The bottom block of a 3-tonne hoist hangs in a loop of load chain. Its wheel turns in that loop and carries everything on the hook.

- Chain: 7.1 mm wire, 21 mm pitch, 23.5 mm wide, with every second link on edge.
- Bearings: two drawn-cup needle bearings, 26 mm outside and 16 mm wide, pressed in side by side on one axle.
- The block's cheeks stand 33 mm apart, and the wheel must run free between them.
- The block's shells leave room for 80 mm across.
- Load: 29.4 kN, 36.8 on test, turning slowly.
- The chain must neither twist nor slide on the wheel. Dust gets in.
- Needed: 3,000 a year.

I'd like the smallest wheel, but the bearings decide. With four pockets the groove for the upright links would go down to 29 mm, and over a 26 mm bearing only 1.5 mm of wall would be left. Five pockets put the groove's root at 42 mm and leave 8 mm. The rim is then 76 mm.

The pockets hold the flat links with 0.5 mm of play, and their ends flare so that links swing in and out. The groove is 9 mm wide for the 7.1 mm wire.

Five pockets and a groove would be slow to mill, so the wheel is investment cast in 20MnCr5 with a solid middle, and the bore is machined. Case-hardening then protects the pockets against chain and grit, and the bore is ground to 25.97 mm for the pressed cups. At 32.2 mm wide it just covers both bearings and keeps 0.4 mm from each cheek.

CAD program (FreeCAD, mm):

```python
"""Idler."""

import FreeCAD as App
import Part
from FreeCAD import Vector
from math import cos, hypot, pi, radians, sin, sqrt, tan

PRESS = 0.03
PLAY = 0.2
LOAD_CHAIN = (7.1, 21, 23.5)
IDLER_POCKETS = 5
IDLER_FORM = (56, 60, 0.5)
POCKET_KNEE, WALL_FLARE, LINK_PLAY = 2, 6, 0.5
AXLE_NEEDLES = (20, 26, 16)
IDLER_D = 76
IDLER_W = 32.2


def pitch_radius(chain, pockets):
    """Of the circle through the joints between the links."""
    wire, pitch, _ = chain
    return hypot(pitch / sin(pi / 2 / pockets), wire / cos(pi / 2 / pockets)) / 2


def pocket(chain, pockets, form, rim_d):
    """Room for one flat link, open toward +X; its ends flare so that the link swings in and out."""
    (wire, pitch, width), (flare, tip_flare, play) = chain, form
    floor = sqrt(pitch_radius(chain, pockets) ** 2 - (pitch + wire) ** 2 / 4) - wire / 2 - PLAY
    length = pitch + wire + wire * tan(radians(45 - flare / 2)) + 2 * play
    sections, right, left = [], [], []
    for rise in (0, POCKET_KNEE, rim_d / 2 + 2 - floor):
        spread = min(rise, POCKET_KNEE) * tan(radians(flare)) + max(rise - POCKET_KNEE, 0) * tan(radians(tip_flare))
        x = floor + rise
        r = width / 2 + play + rise * tan(radians(WALL_FLARE))
        y = length / 2 + spread - r
        sections.append((x, y, r))
        right.append(Part.Arc(Vector(x, y, -r), Vector(x, y + r, 0), Vector(x, y, r)).toShape())
        left.append(Part.Arc(Vector(x, -y, r), Vector(x, -y - r, 0), Vector(x, -y, -r)).toShape())

    faces = []
    # floor and open side
    for i in (0, -1):
        x, y, r = sections[i]
        top = Part.makeLine(Vector(x, y, r), Vector(x, -y, r))
        bottom = Part.makeLine(Vector(x, -y, -r), Vector(x, y, -r))
        faces.append(Part.Face(Part.Wire([right[i], top, left[i], bottom])))
    # flat walls
    for side in (-1, 1):
        points = [Vector(x, y, side * r) for x, y, r in sections]
        points += [Vector(x, -y, side * r) for x, y, r in reversed(sections)]
        faces.append(Part.Face(Part.makePolygon(points + points[:1])))
    # round ends
    for arcs in (right, left):
        for lower, upper in zip(arcs, arcs[1:]):
            faces.append(Part.makeRuledSurface(lower, upper))
    shell = Part.makeShell(faces)
    shell.sewShape()
    return Part.makeSolid(shell)


def groove(chain, pockets):
    """Root diameter and width of the groove for the upright links."""
    wire, pitch, width = chain
    return int(sqrt(4 * pitch_radius(chain, pockets) ** 2 - (pitch - wire) ** 2) - width - 2 * LINK_PLAY), round(wire + 2)


def chain_wheel(chain, pockets, form, rim_d, width):
    root_d, groove_w = groove(chain, pockets)
    wheel = Part.makeCylinder(rim_d / 2, width, Vector(0, 0, -width / 2))

    r = groove_w / 2
    root, outside = root_d / 2, rim_d / 2 + 1
    profile = Part.Wire([
        Part.makeLine(Vector(outside, 0, -r), Vector(root + r, 0, -r)),
        Part.Arc(Vector(root + r, 0, -r), Vector(root, 0, 0), Vector(root + r, 0, r)).toShape(),
        Part.makeLine(Vector(root + r, 0, r), Vector(outside, 0, r)),
        Part.makeLine(Vector(outside, 0, r), Vector(outside, 0, -r)),
    ])
    wheel = wheel.cut(Part.Face(profile).revolve(Vector(0, 0, 0), Vector(0, 0, 1), 360))

    room = pocket(chain, pockets, form, rim_d)
    for i in range(pockets):
        wheel = wheel.cut(room.rotated(Vector(0, 0, 0), Vector(0, 0, 1), (180 + 360 * i) / pockets))
    return wheel


idler = chain_wheel(LOAD_CHAIN, IDLER_POCKETS, IDLER_FORM, IDLER_D, IDLER_W)
# seat for HN2016
idler = idler.cut(Part.makeCylinder((AXLE_NEEDLES[1] - PRESS) / 2, IDLER_W + 2, Vector(0, 0, -IDLER_W / 2 - 1)))

result = idler
Part.show(result)
```
